A stainless cover round a robot's foot is made in two halves, and the 0.6 mm split between them runs across the top deck and down the side walls. Fat and wash water land mainly on the deck and the upper wall. Behind the split something must back the sealant and catch what gets past it. From the inside corner where deck and wall meet at a right angle, the deck runs 74.5 mm to a round opening, and the robot's foot begins at 75.5 mm. The wall runs down 156.5 mm. Against its inside, on both sides of the split, stand the ends of a fixed bracket, which reach up to 71.5 mm below the deck; each half slides in sideways past them. Both sheets are 1.5 mm stainless steel. The piece belongs to one half and must let the other slide over it sideways. One serves each side of the cover, so 1,000 a year.

A plain angle strip covers both directions of the split without a joint at the corner, where water would collect. I cut it from the same 1.5 mm stainless 304 as the cover, so that it can be spot-welded to its half and won't rust behind the sealant. It takes a single fold.

It is 24 mm wide. Centred on the split, it has 11.7 mm welded down to its own half, and another 11.7 mm reaches behind the second half, which slides over it.

Along the deck it is 74.5 mm long, up to the edge of the opening and 1 mm short of the foot. Down the wall it is 70.5 mm, which covers the upper part where splashes land. It can't be longer: it passes the bracket's ends with 1 mm to spare as its half slides in. Below that this piece doesn't back the sealant; I accept it there.

CAD program (CadQuery, mm):

```python
"""Cover lap, drawn upside down.

The origin is the cover's inside corner, at the middle of the split; y runs along the deck toward the foot, z down the wall.
"""

import cadquery as cq

LARGE_D = 116  # of the foot
COVER_D = 270
COVER_H = 158
COVER_T = 1.5
LAP_W = 24  # strip behind the cover's split
PLATE_T = 15
BRACKET_H = 70
INNER_D = COVER_D - 2 * COVER_T
LAP_SIZE = INNER_D / 2 - LARGE_D / 2 - 1, COVER_H - COVER_T - PLATE_T - BRACKET_H - 1  # under the deck, down the skirt

(long, high), t = LAP_SIZE, COVER_T
result = (
    cq.Workplane("YZ")
    .polyline([(0, 0), (long, 0), (long, t), (t, t), (t, high), (0, high)])
    .close()
    .extrude(LAP_W / 2, both=True)
    .edges(cq.selectors.NearestToPointSelector((0, t, t)))
    .fillet(t)
    .edges(cq.selectors.NearestToPointSelector((0, 0, 0)))
    .fillet(2 * t)
)
```
